When a circuit breaker opens, its cranks swing down with 21 J, and this part carries the damper and the rubber buffer that stop them, besides tying together two mechanism plates 90 apart. From the middle of the plates and the height of their lower screw holes, the plates have M8 clearance holes at heights 0 and 26, and the cranks come to rest at height 117.7. The buffer, 30 wide, 20 deep and 20 high, stands under the middle crank; the damper, M14 x 1.5 and 70 long with its nose at 110.7, stands 29 to the right and takes the energy over 10 of travel, while a trip lever needs the space from 33 to 41 left, above height 50. Each lower screw also holds a spring of 240 N; 600 beams are needed a year.

The beam has to tie the plates low down and hold two stops high up, so I make it one flat profile: a bar 90 x 48 with a post rising from it. It is laser-cut from 20 mild steel plate, then drilled, tapped and zinc-plated. Two M8 threads in each end keep the plates from turning on it.

The 20 thickness matches the buffer and leaves 3 of metal on each side of the damper's thread. The buffer sits in a recess 3 deep, whose lip ends 24 left of the middle, 9 clear of the trip lever.

On the right a ledge 20 high carries the damper. Stopping 21 J in 10 mm takes 2.1 kN on average; 13 from the ledge's root, where it is 19 high, that gives about 23 MPa. The bar's shoulder lies at height 36, so the damper's lower end clears it by 4.7.

CAD program (CadQuery, mm):

```python
"""Buffer beam. Ties the mechanism plates together at the rear; its post carries the opening buffer, and its ledge the damper.

x = 0 is the middle of the plates and y points up, but the lower screw holes lie at y = 142: take 142 off y for the height above them."""

import math
import cadquery as cq


def polar(origin, radius, angle):
    return origin[0] + radius * math.cos(math.radians(angle)), origin[1] + radius * math.sin(math.radians(angle))


def aim(a, b):
    return math.degrees(math.atan2(b[1] - a[1], b[0] - a[0])) % 360


def meet(a, from_a, b, from_b, hand):
    """Where two links from a and b join: left (1) or right (-1) of the line from a to b."""
    span = math.dist(a, b)
    return polar(a, from_a, aim(a, b) + hand * math.degrees(math.acos((from_a**2 + span**2 - from_b**2) / (2 * from_a * span))))


O = (0, 0)
BOTH = (-1, 1)
COARSE = {3: 0.5, 4: 0.7, 5: 0.8, 6: 1, 8: 1.25, 10: 1.5, 12: 1.75, 14: 2}
HINGE = (-48, 368)
ARM_OPEN = 22
LUG = (-57, 13)
MECH_HALF = 45
POLE_SHAFT = (-150, 285)
CRANK_END = 12
POLE_CRANK = 45
POLE_LINK = 87
SPRING_FOOT_Z = 142
BUFFER_WIDE, BUFFER_DEEP, BUFFER_HIGH, BUFFER_SUNK, BEAM_FOOT, BEAM_TOP, BEAM_THREAD = 30, 20, 20, 3, 130, 178, 18
DAMPER_X = 29
DAMPER_D = 14
DAMPER_LEDGE = 20

LUG_PIN = polar(HINGE, math.hypot(*LUG), aim(O, LUG) + ARM_OPEN)
CRANK_PIN = meet(POLE_SHAFT, POLE_CRANK, LUG_PIN, POLE_LINK, -1)
BEAM_BOLT_Z, BUFFER_Z = BEAM_TOP - 10, CRANK_PIN[1] - CRANK_END - BUFFER_HIGH
BEAM_CROWN = BUFFER_Z + BUFFER_SUNK


def tapped(d, depth, side, y):
    """A blind thread into the left (-1) or right (1) end of the beam; the tap drill goes three pitches deeper."""
    r, floor = round(d - COARSE[d] + 0.001, 1) / 2, depth + 3 * COARSE[d]
    profile = [(0, 0), (0, d / 2), (depth, d / 2), (depth, r), (floor, r), (floor + 0.6 * r, 0)]
    return (
        cq.Workplane("XY", origin=(side * MECH_HALF, y, 0))
        .polyline([(-side * x, radius) for x, radius in profile])
        .close()
        .revolve(360, (0, 0, 0), (1, 0, 0))
    )


post, end, under = BUFFER_WIDE / 2, DAMPER_X + DAMPER_D, BEAM_CROWN - DAMPER_LEDGE

# A third number rounds that corner.
corners = [
    (-MECH_HALF, BEAM_FOOT, 0),
    (MECH_HALF, BEAM_FOOT, 0),
    (MECH_HALF, BEAM_TOP, 0),
    (post, BEAM_TOP, 5),
    (post, under, 5),
    (end, under, 1),
    (end, BEAM_CROWN, 1),
    (-post - 9, BEAM_CROWN, 1),
    (-post - 9, BEAM_TOP, 6),
    (-MECH_HALF, BEAM_TOP, 0),
]
beam = cq.Workplane("XY").polyline([c[:2] for c in corners]).close().extrude(BUFFER_DEEP / 2, both=True)
for x, y, radius in corners:
    if radius:
        beam = beam.edges(cq.selectors.NearestToPointSelector((x, y, 0))).fillet(radius)

buffer_seat = (
    cq.Workplane("XY", origin=(0, BUFFER_Z + BUFFER_HIGH / 2, 0))
    .box(BUFFER_WIDE + 2, BUFFER_HIGH, 2 * BUFFER_DEEP)
    .edges("|Z")
    .fillet(1)
)
damper_hole = cq.Workplane("XZ", origin=(DAMPER_X, BEAM_CROWN, 0)).circle(DAMPER_D / 2).extrude(DAMPER_LEDGE)
beam = beam.cut(buffer_seat).cut(damper_hole)

for s in BOTH:
    for z in (SPRING_FOOT_Z, BEAM_BOLT_Z):
        beam = beam.cut(tapped(8, BEAM_THREAD, s, z))

result = beam
```
